Two small servo motors in a robot's forearm drive the wrist through toothed belts, with centre distances of 225 and 292.5 mm. Each needs a mount on which it can be shifted by at least 2 mm either way along the forearm to tighten its belt, and one part should suit both. The forearm has four M4 threads in bosses on 84 × 40 mm, the long side along the forearm. The motor has a 60 mm frame, a 50 mm pilot and four M4 clearance holes on a 70 mm circle at 45°, and its pulley, 32 mm across, goes through with the shaft. Peak torque of 1.9 N m puts about 130 N on the belt. With two in each robot, 800 are used a year.

A flat plate does it: the motor is screwed to the plate, and the plate slides on the forearm's bosses. S235 is laser cut to 100 × 60 mm, tapped in a jig and zinc plated.

The slots are 4.5 mm wide and allow 5 mm of travel, 2.5 to each side of the middle. They run along the forearm, nearly in line with both belts, so almost all of the travel goes into tension. The threads for the motor are in the plate itself, which can therefore be joined to the motor on the bench. At 5 mm thick it gives M4 seven turns.

The middle hole is 50.3 mm. It locates the motor's pilot loosely, which is enough for a belt, and lets the pulley through. The pattern is symmetric, so the same plate fits either side of the forearm.

The part in build123d (millimetres):

```python
"""Wrist motor plate. The J5 or J6 motor slides on it to tighten its belt."""

import math
from collections import namedtuple
from build123d import *

CLEAR = {3: 3.4, 4: 4.5, 5: 5.5, 6: 6.6, 8: 9, 10: 11, 12: 13.5}
Servo = namedtuple("Servo", "frame flat flange body cap cap_d pilot spigot circle screw shaft shaft_l key")
SMALL = Servo(60, 35, 7, 80, 18, 46, 50, 3, 70, 4, 11, 25, 4)  # 200 W, J4 to J6
MOTOR_PLATE = (98, 60, 5)
MOTOR_PLATE_HOLES = (84, 40)
DOWN = (Align.CENTER, Align.CENTER, Align.MAX)


def sin(degrees):
    return math.sin(math.radians(degrees))


def cos(degrees):
    return math.cos(math.radians(degrees))


def polar(r, count, start=0):
    return [(r * cos(start + 360 * k / count), r * sin(start + 360 * k / count)) for k in range(count)]


def grid(a, b):
    return [(i * a / 2, j * b / 2) for i in (-1, 1) for j in (-1, 1)]


def level(z, way=1):
    return Plane((0, 0, z), (1, 0, 0), (0, 0, way))


def bore(d, depth, lead=0):
    """A round hole down from the face, with its lead-in."""
    Cylinder(d / 2, depth, align=DOWN, mode=Mode.SUBTRACT)
    if lead:
        Cone(d / 2, d / 2 + lead, lead, align=DOWN, mode=Mode.SUBTRACT)


def holes(face, points, d, depth):
    with Locations(face), Locations(*points):
        bore(d, depth)


def rectangle(face, a, b, r=0, at=((0, 0),), turn=0):
    with BuildSketch(face) as sketch:
        with Locations(*at):
            RectangleRounded(a, b, r, turn) if r else Rectangle(a, b, turn)
    return sketch.sketch


def plate(outline, thickness, *patterns):
    """A flat piece on z = 0 with its (diameter, points) holes."""
    with BuildPart() as part:
        extrude(outline, thickness)
        for d, points in patterns:
            holes(level(thickness), points, d, thickness)
    return part.part


SLIDE = 5  # travel of a motor plate in its slots
outline = rectangle(Plane.XY, MOTOR_PLATE[0] + 2, MOTOR_PLATE[1], 8)
slots = grid(*MOTOR_PLATE_HOLES)
width = CLEAR[4]
length = SLIDE

with BuildPart() as part:
    add(plate(outline, MOTOR_PLATE[2], (SMALL.pilot + 0.3, [(0, 0)]), (SMALL.screw, polar(SMALL.circle / 2, 4, 45))))
    with BuildSketch():
        with Locations(*slots):
            SlotCenterToCenter(length, width)
    extrude(amount=MOTOR_PLATE[2], mode=Mode.SUBTRACT)

result = part.part
```
